A swivelling caster needs a housing for its upright stem, at each end of a rocking beam. The beam is a 30 mm square tube in mild steel, and its end can be hollowed to suit your part, which will be welded on.

The stem is 12 mm in diameter. It turns in two sealed ball bearings, 12 x 28 x 8 mm, with a 24 mm spacer between their inner rings. From the ring on the fork to the nut's washer, the stem offers 40 mm.

Take 600 N upward at the wheel, whose axle trails 45 mm behind the stem. The robot works indoors. Ten of these a year.

The bearings should stand as far apart as the stem allows, so the tube is 40 mm long with a seat at each end. The load gives 600 N x 45 mm = 27 N m. With bearing centres 32 mm apart, each one takes about 840 N sideways.

It is turned from S235, which welds readily to the beam. Each seat is 27.98 mm in diameter and 8 mm deep, a press fit for the outer ring. Between them the bore narrows to 24 mm. That leaves a 2 mm shoulder behind each outer ring and room for the spacer. The distance between the shoulders is 24 mm, the same as the spacer, so that the nut can clamp the inner rings without loading the balls. That holds only if the spacer is no shorter than this distance as made. Measure both, and pick or face a spacer that is equal or up to 0.05 mm longer.

The outside is 40 mm, which leaves 6 mm of wall round the seats. A thin wall would pull out of round more easily beside the weld. The seats should still be gauged after welding. Chamfers of 0.5 mm lead the bearings in.

The part in build123d (millimetres):

```python
"""Head tube."""

import math
from build123d import *

LEAD = 0.5
BEARING_D = 28
RACE = 8
SEAT = BEARING_D - 0.02
LIP_D = 24
HEAD_D, HEAD_L = 40, 40  # caster head tubes


def corners(points):
    """Each corner as the points that replace it: (x, y) stays sharp, (x, y, r) is rounded, (x, y, -c) is chamfered."""
    out = []
    for k, (x, y, *size) in enumerate(points):
        here = Vector(x, y)
        if not size:
            out.append([here])
            continue
        back, on = ((Vector(*points[j % len(points)][:2]) - here).normalized() for j in (k - 1, k + 1))
        half = math.radians(back.get_angle(on)) / 2
        run = size[0] / math.tan(half) if size[0] > 0 else -size[0]
        crest = [here + (back + on).normalized() * (size[0] / math.sin(half) - size[0])] if size[0] > 0 else []
        out.append([here + back * run, *crest, here + on * run])
    return out


def closed(arcs):
    """The face inside a chain of points, chamfers and three-point arcs, joined by straight lines."""
    edges = []
    for arc, following in zip(arcs, arcs[1:] + arcs[:1]):
        if len(arc) > 1:
            edges.append(Edge.make_three_point_arc(*arc) if len(arc) == 3 else Edge.make_line(*arc))
        if (arc[-1] - following[0]).length > 1e-6:
            edges.append(Edge.make_line(arc[-1], following[0]))
    face = Face(Wire(edges))
    return face if face.normal_at().Z > 0 else -face


def outline(*points):
    return closed(corners(points))


def half(section):
    """A half section (radius, z), ready to revolve about z."""
    return Plane.XZ * outline(*section)


HEAD_TUBE = [(SEAT / 2, 0, -LEAD), (HEAD_D / 2, 0, -LEAD), (HEAD_D / 2, HEAD_L, -LEAD), (SEAT / 2, HEAD_L, -LEAD), (SEAT / 2, HEAD_L - RACE),
             (LIP_D / 2, HEAD_L - RACE), (LIP_D / 2, RACE), (SEAT / 2, RACE)]
section = HEAD_TUBE

with BuildPart() as part:
    revolve(half(section), Axis.Z)

result = part.part
```
